A drawer stack keeps sample plates at 4 to 37 °C in a liner wrapped in insulation. This part is the liner's roof and upper side walls, and carries the top drawer. Sizes in mm, from the liner's middle and front end; heights from the housing's underside.

- Lower liner half: aluminium walls 167 wide outside, 1.5 thick, ending level at height 133.
- Seats in front frame and rear wall: 302 apart, 167.5 wide, top at 207.1, upper corners R3.3.
- Drawer: tray 143.4 wide, with a ball slide on each side that takes 10 to 10.5. Slide screws are M4, at height 166, 37.5 and 261.5 back.
- Plates reach height 200.4.
- Housing: inside 95.5 either side, roof at 225.5. Leave 12 for insulation at the sides and 19 above.
- Open drawer: 26 N, 120 ahead of the front end.
- Condensate wets the inside.
- 300 a year.

The slides set the tightest demand: the walls must stand 163.4 to 164.4 mm apart inside. Folding roof and walls from one sheet makes that distance a single folded size, 163.9 mm, with 10.25 mm for each slide.

The sheet is 5052 aluminium, 1.5 mm thick. It takes the welds that join it to the lower half, and is anodised afterwards against condensate. The walls end at height 133, edge to edge with the lower half, so the seam adds no step inside.

The open drawer puts 13 N on each slide. About the rear screw, the front one carries 13 x 381.5/224 = 22 N, which is little for an M4 nut clinched in this sheet. The nuts sit outside, where they stand 2 mm into the insulation and keep the slide's face clear.

The roof's underside is at 205 mm, 4.6 mm above the plates. In the end seats the hood has 0.25 mm of play at each side and 0.6 mm above, which sealant fills.

The part in build123d (millimetres):

```python
"""Liner hood."""

from build123d import *

SIDES = (-1, 1)
T = 1.52  # all aluminium sheet, and its inside bend radius
BEND = 2 * T
RELIEF = 1  # corner cut-outs reach this far past the bends
CLINCH = {3: (4.2, 6.3, 1.5), 4: (5.4, 7.9, 2)}  # hole, body diameter, body height
WIDTH = 194
HEIGHT = 227
INSIDE_X, INSIDE_Z = WIDTH / 2 - T, HEIGHT - T
BULKHEAD_Y = 315
SIDE_FOAM = 12
ROOF_FOAM = 19
BACK_FOAM = 10
BACK_T = 3
LINER_X, LINER_L, LINER_TOP, LINER_SEAM = INSIDE_X - SIDE_FOAM, BULKHEAD_Y - BACK_FOAM - BACK_T, INSIDE_Z - ROOF_FOAM, 133
DRAWER_PITCH = 65
LEVELS = [k * DRAWER_PITCH for k in range(3)]
SLIDE_Y = 0.5
SLIDE_Z = 36
CABINET_HOLES = (37, 261)
ON_FLOOR = (Align.CENTER, Align.CENTER, Align.MIN)
UP = (0, 0, 1)
DOWN = (0, 0, -1)


def at(x, y, z, way=UP, turn=0):
    """A place whose own z axis points the given way."""
    return Location(Plane((x, y, z), (0, 1, 0) if way[0] else (1, 0, 0), way)) * Rot(0, 0, turn)


def drilled(places, d, depth=None):
    with Locations(*places):
        Hole(d / 2, depth) if depth else Cylinder(d / 2, 40, mode=Mode.SUBTRACT)


def pan(width, length, left=0, right=0, front=0, back=0, lap=(0, 0)):
    """A sheet on z = 0 with flanges of these heights folded up; lap lengthens the end and side flanges toward the corners."""
    flanges, corner = (front, right, back, left), BEND + RELIEF
    with BuildPart() as sheet:
        with BuildSketch():
            with Locations((T * (bool(left) - bool(right)), T * (bool(front) - bool(back)))):
                Rectangle(width - BEND * (bool(left) + bool(right)), length - BEND * (bool(front) + bool(back)))
        extrude(amount=T)
        for k, high in enumerate(flanges):
            span, reach = (length, width) if k % 2 else (width, length)
            before, after = (corner * bool(flanges[n % 4]) for n in (k - 1, k + 1))
            if high and after:
                with Locations(Rot(0, 0, 90 * k) * Pos(span / 2, -reach / 2)):
                    Box(2 * corner, 2 * corner, T, align=ON_FLOOR, mode=Mode.SUBTRACT)
            if high:
                edge = Rot(0, 0, 90 * k) * Pos((before - after) / 2, BEND - reach / 2, BEND)
                with BuildSketch(Plane(edge * Location(Plane.YZ))):
                    Circle(BEND)
                    Circle(T, mode=Mode.SUBTRACT)
                    Rectangle(BEND, BEND, align=Align.MAX, mode=Mode.INTERSECT)
                extrude(amount=(span - before - after) / 2, both=True)
            if high > BEND:
                with BuildSketch(Plane(edge * Pos(0, -T, 0) * Location(Plane.XZ))) as flange:
                    Rectangle(span - before - after + 2 * lap[k % 2], high - BEND, align=(Align.CENTER, Align.MIN))
                    if lap[k % 2]:
                        fillet(flange.vertices(), 0.75 * lap[k % 2])
                extrude(amount=T)
    return sheet.part


SLIDE_SCREWS = [(SLIDE_Y + y, SLIDE_Z + z) for z in LEVELS for y in CABINET_HOLES]

with BuildPart() as hood:
    with Locations(at(0, LINER_L / 2, LINER_TOP, DOWN)):
        add(pan(2 * LINER_X, LINER_L, left=LINER_TOP - LINER_SEAM, right=LINER_TOP - LINER_SEAM))
    drilled([at(s * LINER_X, y, z, (s, 0, 0)) for s in SIDES for y, z in SLIDE_SCREWS], CLINCH[4][0])

result = hood.part
```
